The motor of a salvage boat is cooled by pond water, which must also flow when a heavy tow holds the boat still. This part brings the water in. Positions in mm: y forward from the transom, z up from the keel line.

- Propeller: 42 diameter, centred at y 80, z 22.5, its axis falling 4° aft. It drives water aft.
- Hull: a 4.4 hole, 11 to port at y 60. The skin's outside is at z 49.
- Above it, a plywood shelf at z 66 to 69 has a hole of the same size.
- A silicone hose, 3 bore and 5 outside, pushes on above the shelf and needs 7 of length.
- Flow wanted: about 0.2 L/min.
- Always in fresh water, with some weed and grit.
- One for each boat, 60 a year.

The propeller's wash is the only flow that lasts at a standstill, so the mouth has to stand in it. A straight piece of brass tube, 4 outside and 3 bore, does the whole job. It is sawn from stock and bonded in both holes, and brass suits fresh water.

The lower end is cut at 45° and faces forward, at the propeller. The mouth's centre is at z 31, which puts it 14.8 from the shaft's axis. The disc's radius is 21, but at a standstill the wash narrows behind it, to about 16.2 at the mouth by momentum theory. The mouth's centre is thus in the wash, but only about 1.4 inside its edge. The pipe's aft lip reaches down to z 29, behind the opening.

The upper end is square at z 77. That is 8 above the shelf, enough for the hose's 7.

At 0.2 L/min the water moves at only 0.47 m/s through the 7.1 mm² bore. The actual flow remains to be tested with hose and coil connected.

The model, in CadQuery:

```python
"""Water scoop. Its scarfed mouth looks forward, at the propeller. x and y count from the pipe's axis, z from the keel line."""

import math
import cadquery as cq

PIPE_D, PIPE_BORE = 4, 3
SCOOP_Z0 = 31
SCOOP_Z1 = 77
SCOOP_SCARF = 45

rise = PIPE_D * math.tan(math.radians(SCOOP_SCARF))

below_mouth = (
    cq.Workplane("YZ")
    .polyline([
        (-PIPE_D, 0),
        (PIPE_D, 0),
        (PIPE_D, SCOOP_Z0 + rise),
        (-PIPE_D, SCOOP_Z0 - rise),
    ])
    .close()
    .extrude(PIPE_D, both=True)
)

pipe = (
    cq.Workplane("XY")
    .circle(PIPE_D / 2)
    .circle(PIPE_BORE / 2)
    .extrude(SCOOP_Z1)
    .cut(below_mouth)
)

result = pipe
```
